Job: join a pool robot's brush roller to its track and its bearing. Datum is the roller tube's end face; z points outward, in mm.

- Tube: bore 48, with three inner keys 1.5 high, flanks radial at 12° to each side, at 70°, 180° and -70°. A brush sheet, 59.4 outside, ends at z 0 and must not creep outward.
- Track: 22 wide, from z 10 to 32. Inner teeth 3 deep, 4.2 wide at the root, 9.4 pitch; 19 go round the wheel.
- A cover disc, 2.2 thick, lies on the wheel's outer face at z 32.5. Its plug is 43.2 across and 3 deep, its centre hole 13.6. Eight 5.6 holes on a 32.8 circle let air and water through the disc.
- Bush: bore 12.3, from z 35 to 43.7.

Peak loads are 6 N m and 420 N from the track's two strands together. The roller must flood and drain through the wheel. Gritty pool water, 60 rpm. 80,000 a year.

Teeth and axle both slide in water, so acetal suits, and one injection moulding holds all of it true to one axis.

A slotted spigot, 22 mm long, enters the tube. At 6 N m each key carries about 86 N, or 3 MPa. The slots stop at z 0, where the keys butt and set the depth. A hub 62 mm across stops the brush sheet and guides the track's inner edge.

The drum is 54 mm across and 23 long, with 19 gaps 3.3 mm deep, so the track's teeth don't bottom. It is hollow, with six spokes that stop 5 mm short of its end and leave room for the disc's plug.

The 12 mm axle is cored through, which avoids a thick section. With 420 N on the bush, it sees about 22 MPa where the spokes end. Six 7 mm holes in the web let air and water through.

The part in CadQuery (millimetres):

```python
"""End wheel. z = 0 is the brush's end; the axle points outward."""

import math
import cadquery as cq

fine_draft = 0.6
pin_draft = 0.55
tube_r = 27.5
tube_wall = 3.5
key_flank = 12
key_angles = (70, 180, -70)  # uneven: a wheel goes in one way only, with its teeth in line with the other wheel's
hub_r = 31
hub_l = 9.5
flange_t = 2.2
axle_d = 12
drum_r, drum_l, drum_teeth, drum_wall = 27, 23, 19, 5.4
tooth_h = 3


def slope(degrees):
    return math.tan(math.radians(degrees))


def between(*sections):
    """A straight-sided solid through sections, each a height and its corners (x, y)."""
    wires = [cq.Wire.makePolygon([cq.Vector(x, y, z) for x, y in points], close=True) for z, points in sections]
    return cq.Workplane(obj=cq.Solid.makeLoft(wires, True))


def toothed_drum(start):
    """The rim that meshes with the track; one gap lies on +x."""
    def gap(step):
        floor = drum_r - tooth_h - 0.3 - step
        return [(floor, -1.55 - step), (drum_r + 1, -2.8 - step), (drum_r + 1, 2.8 + step), (floor, 1.55 + step)]

    end, step = start + drum_l, drum_l * slope(fine_draft)
    inner = drum_r - drum_wall
    drum = (
        cq.Workplane("XZ")
        .polyline([(inner - step, start), (drum_r + 0.02, start), (drum_r + 0.02 - step, end), (inner, end)])
        .close()
        .revolve(360, (0, 0), (0, 1))
    )
    cutter = between((start, gap(0)), (end, gap(step)))
    for k in range(drum_teeth):
        drum = drum.cut(cutter.rotate((0, 0, 0), (0, 0, 1), 360 * k / drum_teeth))
    return drum


def spokes(count, r0, r1, start, end):
    return (
        cq.Workplane("XY", origin=(0, 0, start))
        .polarArray((r0 + r1) / 2, 180 / count, 360, count)
        .rect(r1 - r0, 1.9)
        .extrude(end - start, taper=fine_draft)
    )


def key_section(r0, r1, play=0):
    """An inner key of the roller tube, or its slot."""
    half = [(r, r * slope(key_flank) + play) for r in (r0, r1)]
    return [(x, -y) for x, y in half] + half[::-1]


web, top, spigot = hub_l - 2.5, hub_l + drum_l, tube_r - tube_wall
wheel = (
    cq.Workplane("XZ")
    .polyline([
        (3.6, web), (spigot - 2.9, web), (spigot - 2.3, -22), (spigot - 0.7, -22), (spigot - 0.2, -20.5),
        (spigot + 0.04, 0), (spigot + 0.15, web), (hub_r - 2.7, web), (hub_r - 2.5, 0), (hub_r - 0.15, 0),
        (hub_r, web + 1.5), (hub_r - 1, hub_l), (axle_d / 2 + 0.9, hub_l), (axle_d / 2 + 0.6, top + flange_t),
        (axle_d / 2, top + flange_t), (axle_d / 2 - 0.09, top + 10.4), (axle_d / 2 - 0.7, top + 11), (3.1, top + 11),
    ])
    .close()
    .revolve(360, (0, 0), (0, 1))
    .union(toothed_drum(hub_l))
    .union(spokes(6, axle_d / 2, drum_r - drum_wall + 0.6, hub_l, top - 5))
)

slot = between(*[(z, key_section(spigot - 5, spigot + 3, 0.08 - z * slope(pin_draft))) for z in (-23, 0)])  # a key of the tube butts on its end
for angle in key_angles:
    wheel = wheel.cut(slot.rotate((0, 0, 0), (0, 0, 1), angle))

drains = (  # the roller floods and drains through these
    cq.Workplane("XY", origin=(0, 0, web))
    .polarArray(spigot - 6.8, 0, 360, 6)
    .circle(3.5)
    .extrude(2.5)
)

result = wheel.cut(drains)
```
